- Moving wall of a small air pump in a hand-held pipette filler. It seals the pump's chamber while a rod pushes its middle up and down.
- Below it: a flat deck with a 15 mm opening, its edge rounded to 0.5 mm.
- Above it: the chamber plate, lying on the deck. Outside a 15 mm circle it has a recess 19.1 mm across and 1.25 mm deep, where this part must seal.
- In the middle: the rod's head, 9 mm across, level with the deck at mid-stroke. On it stands a spigot 4 mm across and 0.8 mm high, and a 9 mm plate is screwed down onto the spigot. Both 9 mm edges are rounded to 0.5 mm.
- Motion: 0.8 mm up and down from the middle, with 2.5° of rocking, at 3,500 rpm. Eight hours' use with the pump on for a sixth of it is 8 / 6 x 60 x 3,500 = 280,000 strokes.
- Suction about 30 kPa; air at 10 to 40 °C.
- 20,000 needed yearly.

With 280,000 strokes in a working day, the rubber must flex easily and strain little. Silicone stays supple, and compression moulding forms the web and both seals in one piece.

The web is 0.5 mm thick. Between the 9 mm head and the 15 mm opening it spans 3 mm, and a lift of 0.8 mm stretches that to √(3² + 0.8²) = 3.1 mm, or 3.5%. Its life is to be tested.

The rim is a bead 1.5 mm high in a recess of 1.25 mm, so it is squeezed by 17%. At 18.4 mm across it has 0.35 mm a side to spread into.

The hub is 1 mm thick and is clamped to the spigot's 0.8 mm, which seals it round the 4 mm hole. It is only 8 mm across under the 9 mm plate, so the squeezed rubber bulges under cover and the web leaves over the rounded edges.

The underside is flat. The mould parts there, and flash stays off the bead's sealing top.

The part in build123d (millimetres):

```python
"""Diaphragm."""

from build123d import *

PISTON_D = 9
WORKING_D = 15
SEAL_D = 18.4
BEAD_H = 1.5
MEMBRANE = 0.5
HUB_T = 0.8


def turned(*profile):
    """A profile of (radius, z), revolved about z."""
    with BuildPart() as solid:
        with BuildSketch(Plane.XZ):
            Polygon(*profile, align=None)
        revolve()
    return solid.part


hub, r = PISTON_D / 2 - 0.5, WORKING_D / 2
with BuildPart() as diaphragm:
    add(turned((2, 0), (SEAL_D / 2, 0), (SEAL_D / 2, BEAD_H), (r, BEAD_H), (r - 0.3, MEMBRANE), (hub + 0.3, MEMBRANE), (hub, HUB_T + 0.2), (2, HUB_T + 0.2)))

result = diaphragm.part
```
